- Pull rod of a spring balancer. It links an eye on a robot's arm to a plate behind the springs.
- Datum: the eye's pin axis; distances run back along the rod.
- Eye: face at 78 mm, with an M24 × 2 thread 35 deep. A 6 mm locking pin crosses it at 58.
- Bronze guide: 40 mm bore. It sweeps the rod from 81 to 395.
- Spring plate: front shoulder at 555, 20 thick, 28 mm bore. An M24 × 2 nut 28.7 high sits behind it.
- A cover closes the space at 609.
- Tension: 9 to 26.8 kN each time the arm leans, over a 193 mm stroke.
- The front part runs in clay dust and splashes.
- 1,500 a year.

Tension that rises and falls with every move calls for a tough steel, so the rod is turned from 42CrMo4. The guide sets the main diameter: 39.94, which leaves 0.06 mm of play. This length is ground and hard-chromed against grit and rust.

Shoulders at 78 and 555 fix the eye and the plate. A 28 mm spigot, 12 long, centres the plate, and the rear thread runs to 606 so the nut is full.

Both M24 × 2 threads end in a relief of 21 mm. That is the thinnest full section: 26,800 / 346 = 77 MPa, well within the steel's reach even as a repeated load. The 6 mm cross hole sits in the front thread, past the first 13 mm of it, where part of the pull has already passed into the eye. Drilled beforehand, it would meet the eye's hole only by chance, since the thread decides at what angle the shoulder comes tight; turning back to line them up could open a gap of up to 1 mm there. So the rod is turned without the hole, which is drilled at 6 mm through the eye's hole once the two are screwed tight.

The part in CadQuery (millimetres):

```python
"""Balancer rod. The origin lies on the eye's pin axis and z points forward along the rod, so distances back from the pin are negative."""

import cadquery as cq

SLIP = 0.04  # clearance of a pilot, taken off the spigot

ROD_D = 40
ROD_THREAD = 24
ROD_ROOT = 21
ROD_RELIEF = 4
ROD_THREADS = (35, 27)
EYE_NECK = 78
PLATE_FROM_PIN = 555
# The locking pin's 6 mm hole, at -58, is drilled through the eye once the two are screwed tight
rod = (
    cq.Workplane("XY", origin=(0, 0, -PLATE_FROM_PIN - 12 - ROD_RELIEF - ROD_THREADS[0]))
    .circle(ROD_THREAD / 2).extrude(ROD_THREADS[0])
    .faces(">Z").workplane().circle(ROD_ROOT / 2).extrude(ROD_RELIEF)
    .faces(">Z").workplane().circle((28 - SLIP) / 2).extrude(12)
    .faces(">Z").workplane().circle((ROD_D - 0.06) / 2).extrude(PLATE_FROM_PIN - EYE_NECK)
    .faces(">Z").workplane().circle(ROD_ROOT / 2).extrude(ROD_RELIEF)
    .faces(">Z").workplane().circle(ROD_THREAD / 2).extrude(ROD_THREADS[1])
    .faces("<Z or >Z").edges().chamfer(1.5)
)

result = rod
```
